Leads pass from a drone's electronics tub into the body beside it, through matching notches in two upright walls. Design a seal that closes the notch round them and can be opened to change a lead. It comes as two equal halves, four pieces per craft, 8,000 a year.

The notches are 93 mm wide and 30 mm deep, with 8 mm lower corners; covers close them from above. Over both walls, gap included, it is 6.5 mm at the bottom of the notch and 5.9 mm at the top.

Measured from the notch's middle, at half its depth, the bundles are: 14.4 mm thick at x = 36, 10.4 mm at x = -16 and x = 16, and 2.3 mm at x = 0. The walls may shift slightly against each other. Pesticide mist and a garden hose reach the outside.

The seal has to fill the gaps between round leads and follow two walls that move, so it must be soft. I mould it in closed-cell EPDM sponge, which doesn't soak up water.

Each half is 20 mm high when free. Two of them make 40 mm in a 30 mm notch, so the covers squeeze them by a quarter. The block is 98 mm wide for a 93 mm notch, which presses the ends as well.

The waist is 5.5 mm thick between two 4 mm lips. The lips therefore grip the 5.9 to 6.5 mm over the walls from both sides, and reach past the notch at both ends.

The grooves are three quarters as wide as their bundles, so the sponge closes round each one. They lie in the parting face, where they draw from the mould. The same piece turned over is the other half, so one cavity is enough.

CAD program (OpenSCAD, mm):

```openscad
// Cable seal. Half of the block that closes round the leads between tower and end body, at its free size; z = 0 is the split

$fn = 96;

SEAL = [98, 5.5, 20];  // two halves of sponge, squeezed by a quarter in the notch
SEAL_R = 10;
SEAL_LIP = [4, 4];
SEAL_PROUD = 1.7;
// x, and a width of three quarters of the bundle
SEAL_HOLES = [
    [36, 10.8],  // battery
    [-16, 7.8],  // left
    [16, 7.8],   // right
    [0, 1.7],    // camera
];

width = SEAL[0];
thickness = SEAL[1];
height = SEAL[2];

// Outline in x and z, with its lower corners rounded
module core_profile() {
    hull() {
        translate([-width / 2, -SEAL_R])
            square([width, SEAL_R]);
        for (side = [-1, 1])
            translate([side * (width / 2 - SEAL_R), SEAL_R - height])
                circle(r = SEAL_R);
    }
}

module slot(d) {
    hull()
        for (z = [-SEAL_PROUD, SEAL_PROUD])
            translate([0, z])
                circle(d = d);
}

module seal() {
    difference() {
        union() {
            // The core runs into the middle of both lips
            rotate([90, 0, 0])
                linear_extrude(height = thickness + SEAL_LIP[1], center = true)
                    core_profile();
            for (side = [-1, 1])
                translate([0, side * (thickness + SEAL_LIP[1]) / 2, -height / 2])
                    cube([width + 2 * SEAL_LIP[0], SEAL_LIP[1], height], center = true);
        }
        rotate([90, 0, 0])
            linear_extrude(height = 2 * height, center = true)
                for (hole = SEAL_HOLES)
                    translate([hole[0], 0])
                        slot(hole[1]);
    }
}

seal();
```
